Design the part that holds a 200 W servo motor in a robot's elbow and lets its toothed belt be tensioned by moving the motor up to 2 mm either way along the belt. Measured from the motor's shaft, the motor has a 60 mm square flange, a 50 mm pilot 3 mm high and four 4.5 mm holes on a 70 mm circle, at 45° to the belt; the housing offers two flat posts with M5 threads, 38 mm to either side on the line square to the belt, on the shaft's side of the part. The motor weighs 1.3 kg and peaks at 1.9 Nm on a pulley of 25 mm pitch radius, inside a closed, dry housing; 400 of these parts are needed a year.

The peak belt pull is small, 1.9 Nm / 0.025 m = 76 N, so a flat plate on two screws will do. It is laser-cut from 4.76 mm mild steel and zinc-plated.

- **Motor seat:** a 50.3 mm hole centres the pilot. The four M4 threads are tapped in the plate itself; at 0.7 mm pitch its thickness gives more than six turns, and no nuts are needed behind it.
- **Tensioning:** the two M5 holes are slots, 5.5 mm wide and 4 mm between centres, lying along the belt. That gives the 2 mm each way.
- **Outline:** 62 × 90 mm, just wider than the motor and long enough to leave 4.25 mm of steel beyond the slots.

The M5 heads sit on the motor's side. At 38 mm from the shaft they clear the 60 mm body by 3.75 mm, so a key reaches them with the motor in place.

The part in CadQuery (millimetres):

```python
"""Roll motor plate."""

import math
import cadquery as cq

CLEARANCE = {3: 3.4, 4: 4.5, 5: 5.5, 6: 6.6, 8: 9, 10: 11, 16: 18}
THICK_SHEET = 4.76
SERVO_60 = dict(pilot=50, circle=70, screw=4)
ROLL_PLATE_SLOTS = [(0, -38), (0, 38)]


def polar(radius, angle):
    return radius * math.cos(math.radians(angle)), radius * math.sin(math.radians(angle))


def ring(circle, count, start=None):
    """A bolt circle; it straddles the x axis unless a start angle is given."""
    return [polar(circle / 2, (180 / count if start is None else start) + 360 * k / count) for k in range(count)]


servo = SERVO_60
width = 62
height = 90
slots = ROLL_PLATE_SLOTS
screw = 5

plate = (
    cq.Workplane("XY")
    .box(width, height, THICK_SHEET, centered=(True, True, False))
    .edges("|Z")
    .fillet(6)
    .faces(">Z")
    .workplane(origin=(0, 0, 0))
    .hole(servo["pilot"] + 0.3)
    .pushPoints(ring(servo["circle"], 4))
    .hole(servo["screw"])
    .pushPoints(slots)
    .slot2D(4 + CLEARANCE[screw], CLEARANCE[screw])
    .cutThruAll()
)

result = plate
```
